We need the arm between a moulded grip and the camshaft that opens a pump head. The user swings it through 184 degrees.

- Distances run outward from the camshaft's axis. The camshaft has a 6.0 mm cross hole through a hub 10 mm across, which turns in a recess of 5.4 mm radius.
- The grip has a 6.0 mm bore, 10 mm deep, widened over its first 4 mm. The hand acts 8.5 mm beyond its mouth.
- The grip must stay clear of the block's flank, at 44 mm.
- Turning the camshaft takes up to 1.2 N m against the tube and about 0.35 N m of friction. The hand may need no more than 30 N.
- At each end the arm rests on the block, and 24 mm out it slides past a sprung pip that reaches 0.7 mm into its path.
- Wiped with 70% ethanol; must feel solid.
- 2,000 a year.

The hand force sets the length. With 1.55 N m to turn and 30 N allowed, the hand must act at least 1550 / 30 = 52 mm out. I put it at 58.5 mm, which needs just under 27 N. The grip then starts at 50 mm, 6 mm clear of the block, and the bar ends at 60 mm.

The inner end stops 4 mm beyond the axis. That uses 9 mm of the hub's hole, yet nothing sticks out to scrape in the recess. The whole bar is 64 mm long.

It is drawn 6 mm bar of 303 stainless, which stands ethanol and needs no turning along its length. Being round, it rides over the pips. Both ends are knurled to 6.03 mm and press into their 6.0 mm bores, and 0.5 mm chamfers lead them in.

At the hub's edge 30 N bends it with 30 × 53.5 / 21.2 = 76 MPa, well below yield. The grip gives by only 0.12 mm, so the arm feels solid.

The model, in build123d:

```python
"""Lever."""

from math import radians, tan
from build123d import *

DRAFT = 0.5
PRESS = 0.03
LEVER_D = 6
LEVER_ENDS = (-4, 60)
UP = (Align.CENTER, Align.CENTER, Align.MIN)


def pins(spots, d, root, tip, mode=Mode.ADD, draft=DRAFT):
    """Round bosses or holes along z, d across at the root and narrower by the draft toward the tip."""
    high = abs(tip - root)
    with Locations(*[Location((x, y, root), (0 if tip > root else 180, 0, 0)) for x, y in spots]):
        if draft:
            Cone(d / 2, d / 2 - high * tan(radians(draft)), high, align=UP, mode=mode)
        else:
            Cylinder(d / 2, high, align=UP, mode=mode)


CENTRE = [(0, 0)]

with BuildPart() as lever:
    pins(CENTRE, LEVER_D + PRESS, *LEVER_ENDS, draft=0)  # knurled at both ends
    chamfer(lever.edges().filter_by(GeomType.CIRCLE), 0.5)

result = lever.part
```
